Each arm of our spraying drone ends in a signal light, and this is its cover. Crews must see it from the side as well as from straight ahead.

Datum is the flat end of the motor mount, on the axis of its 35.1 mm bore; "in" means into the bore. The arm tube, 35 x 32 mm, ends 12 mm in, and the cover should act as its stop at assembly. Power leads rise through the top of the bore between 3.5 and 10.5 mm in, so that space must stay free. A round light board, 30 x 1.6 mm, is carried by the cover. One M3 screw enters the mount's end 31 mm below the axis and 5 mm to the right as one faces that end; the mount reaches 38 mm below the axis.

Expect spray, sunlight and knocks in the van. Make 1,600 a year.

Polycarbonate is clear and takes knocks, and one injection moulding can be lens, board holder and tube stop together. The plain grade yellows and turns brittle in sunlight, so it must be a UV-stabilised one. Solvents in some crop sprays can crack it: covers must be rinsed after work, and the sprays in use tried on a moulded, screwed-down cover before the series is made.

The lens is a dome of 17 mm radius with a 2.6 mm wall, so light leaves in every forward and sideways direction. A 38 mm flange, 3 mm thick, covers the bore's edge. Below it a lug reaches down to the single screw.

The spigot behind the flange is 34.9 mm across. Its upper half goes in only 3 mm, which leaves the leads' way free. Its lower half goes in 12 mm and meets the tube's end. Inside, a 30.4 mm recess takes the light board against a step, where it is glued.

The spigot has 1° of draft inside and out, and everything opens along the axis, so the mould needs no slides.

The model, in build123d:

```python
"""Tip lens. The origin is the datum; z points out of the bore, x down."""

from math import radians, tan
from build123d import *

ROTOR_R = 1150
CLEAR = {3: 3.4, 4: 4.5, 5: 5.5, 6: 6.6}
TUBE_END = ROTOR_R + 30
BOX_FRONT = 42
LUG_W = 18
LUG_LOW = -38
LUG_HOLE_Y = 5
LENS_SCREW_Z = -31
LENS_D, LENS_WALL, LENS_FLANGE_D, LENS_FLANGE_T = 34, 2.6, 38, 3
LENS_SPIGOT_D, LENS_SPIGOT, LENS_BORE, LENS_SEAT, LENS_DRAFT = 34.9, 3, 30.4, 4, 1
CUT = Mode.SUBTRACT


def outline(points, plane=Plane.XY, radius=0):
    with BuildSketch(plane) as section:
        with BuildLine():
            Polyline(*points, close=True)
        make_face()
        if radius:
            fillet(section.vertices(), radius)
    return section.sketch


lean, stop = tan(radians(LENS_DRAFT)), ROTOR_R + BOX_FRONT - TUBE_END
outer, inner, spigot, seat = LENS_D / 2, LENS_D / 2 - LENS_WALL, LENS_SPIGOT_D / 2, LENS_BORE / 2
with BuildPart() as lens:
    with BuildSketch(Plane.XZ):
        with BuildLine():
            Polyline((inner, LENS_SEAT), (seat, LENS_SEAT), (seat + (LENS_SEAT + stop) * lean, -stop), (spigot - stop * lean, -stop), (spigot, 0),
                     (LENS_FLANGE_D / 2, 0), (LENS_FLANGE_D / 2, LENS_FLANGE_T), (outer, LENS_FLANGE_T), (outer, LENS_SEAT))
            CenterArc((0, LENS_SEAT), outer, 0, 90)
            Line((0, LENS_SEAT + outer), (0, LENS_SEAT + inner))
            CenterArc((0, LENS_SEAT), inner, 0, 90)
        make_face()
    revolve(axis=Axis.Z)
    # the lower half of the spigot stops the tube; the leads rise past the upper
    extrude(outline([(0, -LENS_SPIGOT), (1, -stop), (-LENS_D, -stop), (-LENS_D, -LENS_SPIGOT)], Plane.XZ), amount=LENS_D, both=True, mode=CUT)
    with BuildSketch():
        with Locations((-LUG_LOW, 0)):
            RectangleRounded(-LUG_LOW - outer + 4, LUG_W + 4, 3, align=(Align.MAX, Align.CENTER))
        Circle(outer, mode=CUT)
        with Locations((-LENS_SCREW_Z, LUG_HOLE_Y)):
            Circle(CLEAR[3] / 2, mode=CUT)
    extrude(amount=LENS_FLANGE_T)

result = lens.part
```
